A mower's stop button needs a surround that guides it and keeps it from springing out. The origin is the button's centre on the console, x rearward, z up.

1. Button: 42 mm in x by 101 in y, corners of 7 mm radius. It moves down 5 mm and may rock slightly.
2. Round its foot runs a flange 2 mm wide, whose top stands at z = 16.5 when the button is up. Two springs press it up with about 8 N.
3. Two 2.9 mm screws with 9.5 mm shanks go into console bosses at x = 0, y = ±61.
4. Room: a moving shell comes as near as y = ±69 and x = 42, and its lid, from z = 15 up, as near as x = −30; a rib on the console ends at x = −36, and the two pins of a rain sensor begin at x = 39.
5. Full sun and rain; water that gets past the button must not stay.
6. 60,000 a year, unpainted.

Sun and no paint point to ASA, coloured in the mass and moulded with the foot at the parting line.

The surround is a hollow frustum, 68 × 134 mm at the foot and 19 mm high, which keeps 2 mm or more from everything round it. Walls are a little over 2 mm. The sloping sides draw from the mould and shed rain.

Its top plate has an opening 0.4 mm larger than the button on every side, enough for it to rock without wedging. The plate's underside lies just above the button's flange, so the flange catches there and the springs' 8 N end in the plate.

At y = ±61 the ends are cut back in two recesses, down to a floor 2.5 mm thick, so the short screws reach the console and a straight driver reaches them. Two slots in the rear foot, 6 mm wide and 1.5 high, let the water out.

The model, in CadQuery:

```python
"""Stop plinth. Drawn in the mower's place: x = 0 is the drive axle and z = 0 the lawn, so the button's centre on the console is at (41, 0, 202)."""

import math
import cadquery as cq

CONSOLE_Z = 202
STOP_X = 41
STOP_SIZE = (42, 101)
STOP_PLAY = 0.4
PLINTH, PLINTH_TOP = (10, 78, 67), 221
PLINTH_SCREW_Y = 61
CLEAR = {2.2: 2.6, 2.9: 3.4, 3.5: 4, 3.9: 4.5}


def plan(at, size, r, z, d=0):
    """A rectangle with rounded corners, d smaller all round, at the height z."""
    return (
        cq.Sketch()
        .rect(size[0] - 2 * d, size[1] - 2 * d)
        .vertices()
        .fillet(r - d)
        .reset()
        .moved(cq.Location((at[0], at[1], z)))
    )


def taper(at, size, r, z0, z1, degrees=1, d=0):
    """The solid between the outline at z0, and at z1, where the draft has made it smaller."""
    d1 = d + abs(z1 - z0) * math.tan(math.radians(degrees))
    return (
        cq.Workplane("XY")
        .placeSketch(plan(at, size, r, z0, d), plan(at, size, r, z1, d1))
        .loft(ruled=True)
    )


def plinth_body(w):
    x0, x1, half = PLINTH
    foot = plan(((x0 + x1) / 2, 0), (x1 - x0, 2 * half), 16, CONSOLE_Z, w * 1.1)
    neck = plan((STOP_X + 1, 0), (STOP_SIZE[0] + 13, STOP_SIZE[1] + 13), 11, PLINTH_TOP - w * 1.1, w * 0.7)
    body = cq.Workplane("XY").placeSketch(foot, neck).loft(ruled=True)

    y0, y1 = PLINTH_SCREW_Y - 4, half + 9
    pocket = taper((STOP_X, (y0 + y1) / 2), (9, y1 - y0), 4, PLINTH_TOP + 1, CONSOLE_Z + 2.5 - w * 2, 1, -w - 0.3)
    return body.cut(pocket).cut(pocket.mirror("XZ"))


def plinth_drains():
    """Rain that passes the button runs out at the back."""
    return (
        cq.Workplane("XY", origin=(PLINTH[1] - 2, 25, CONSOLE_Z - 1))
        .rect(8, 6)
        .extrude(2.5, taper=5)
        .mirror("XZ", union=True)
    )


button = (
    cq.Workplane("XY", origin=(STOP_X, 0, PLINTH_TOP - 2.6))
    .rect(STOP_SIZE[0] + 2 * STOP_PLAY, STOP_SIZE[1] + 2 * STOP_PLAY)
    .extrude(2.6)
    .edges("|Z")
    .fillet(7 + STOP_PLAY)
)

screws = (
    cq.Workplane("XY", origin=(STOP_X, 0, CONSOLE_Z))
    .pushPoints([(0, -PLINTH_SCREW_Y), (0, PLINTH_SCREW_Y)])
    .circle(CLEAR[2.9] / 2)
    .extrude(3)
)

result = (
    plinth_body(0)
    .cut(plinth_body(2.2))
    .cut(button)
    .cut(screws)
    .cut(plinth_drains())
)
```
